- Shows on top of a toy's battery box that the power is on. The lamp can't sit under its window.
- Datum: the window's centre, on the lid's inner face; z up.
- Window: 4.34 along x by 1.54, through a lid whose outer face is at z 1.0 there.
- LED: on a board at z -3.6, at x 5.7, y -3.5, under 1 mm high, shining up.
- Keep clear of a push button's flange: 7.6 square with 1.6 corner radii, centred at x 0, y -7, from z 0 down to -1.4 when pressed.
- It must stay in place by itself while the lid is turned over on the bench, and survive drops with the toy.
- 100,000 a year.

The light has to go up, 6.7 mm sideways, and up again. A periscope does this in one clear moulding: a 45 degree face over the LED turns the light along a 2 x 2 bar, and a second one turns it up into the window. Polycarbonate reflects totally beyond about 39 degrees, so neither face needs a coating.

Polycarbonate also takes the press fit better than brittle acrylic. The window block is 4.4 x 1.6, 0.06 over the hole each way, and ends flush with the outer face at z 1.0.

The bar lies against the lid's inner face and runs straight from LED to window. On that line it passes the rounded corner of the button's flange with about 0.3 mm to spare. Its foot ends 1 mm over the board, which leaves room for the LED.

CAD program (build123d, mm):

```python
"""Light pipe. A periscope: one 45 degree face over the LED turns its light along the bar, a second turns it up into the window, where the pipe is pressed in.
The origin is the middle of the battery box's underside, z up; the brief's datum lies at (12.6, 7, 37.2)."""

from build123d import *

BRICK = 9.6
WALL = 1.2
DRAFT, NO_DRAFT_TO = 0.6, 3  # brick walls taller than 3 lean by the draft
LEAD_IN = 0.3
BOX_H = 4 * BRICK
LID_CEILING = BOX_H - WALL
BUTTON_X = 12.6
LAMP_AT = (BUTTON_X, 7)
LAMP_SIZE = (4.4, 1.6)
PIPE_W = 2
BOX_BOARD_Z, BOX_BOARD_T = 32.8, 0.8
BOX_LED_AT = (18.3, 3.5)


def rect(x0, x1, y0, y1, r=0):
    with BuildSketch() as sketch:
        with Locations(((x0 + x1) / 2, (y0 + y1) / 2)):
            if r:
                RectangleRounded(abs(x1 - x0), abs(y1 - y0), r)
            else:
                Rectangle(abs(x1 - x0), abs(y1 - y0))
    return sketch.sketch


def centred(x, y, length, width, r=0):
    return rect(x - length / 2, x + length / 2, y - width / 2, y + width / 2, r)


def polygon(points):
    turning = sum(a[0] * b[1] - a[1] * b[0] for a, b in zip(points, points[1:] + points[:1]))
    with BuildSketch() as sketch:
        Polygon(*(points if turning > 0 else points[::-1]), align=None)
    return sketch.sketch


def pad(sketch, start, end, on=Plane.XY, draft=None, mode=Mode.ADD):
    """Extrudes a sketch from the height start to end. A tall pad narrows toward its end by the draft."""
    if draft is None:
        draft = DRAFT if abs(end - start) > NO_DRAFT_TO + 0.001 else 0
    plane = on.offset(start)
    if end < start:
        sketch, plane = sketch.mirror(Plane.XZ), Plane(plane.origin, plane.x_dir, -plane.z_dir)
    faces = [plane * (face if face.normal_at().Z > 0 else -face) for face in sketch.faces()]
    extrude(faces, abs(end - start), taper=draft, mode=mode)


PIPE_RUN = Vector(LAMP_AT) - Vector(BOX_LED_AT)
PIPE_SIDE = Plane(BOX_LED_AT, PIPE_RUN, PIPE_RUN.cross(Vector(0, 0, 1)))  # a sketch along the pipe, from the LED, and up

half, run, under, foot = PIPE_W / 2, PIPE_RUN.length, LID_CEILING - PIPE_W, BOX_BOARD_Z + BOX_BOARD_T + 1
with BuildPart() as pipe:
    pad(polygon([(-half, foot), (half, foot), (half, under), (run - half, under), (run + half - LEAD_IN, LID_CEILING - LEAD_IN), (run + half - LEAD_IN, LID_CEILING), (half, LID_CEILING), (-half, under)]), -half, half, PIPE_SIDE)
    pad(centred(*LAMP_AT, *LAMP_SIZE), LID_CEILING, BOX_H - 0.2)
    chamfer(pipe.edges().group_by(Axis.Z)[-1], 0.15)

result = pipe.part
```
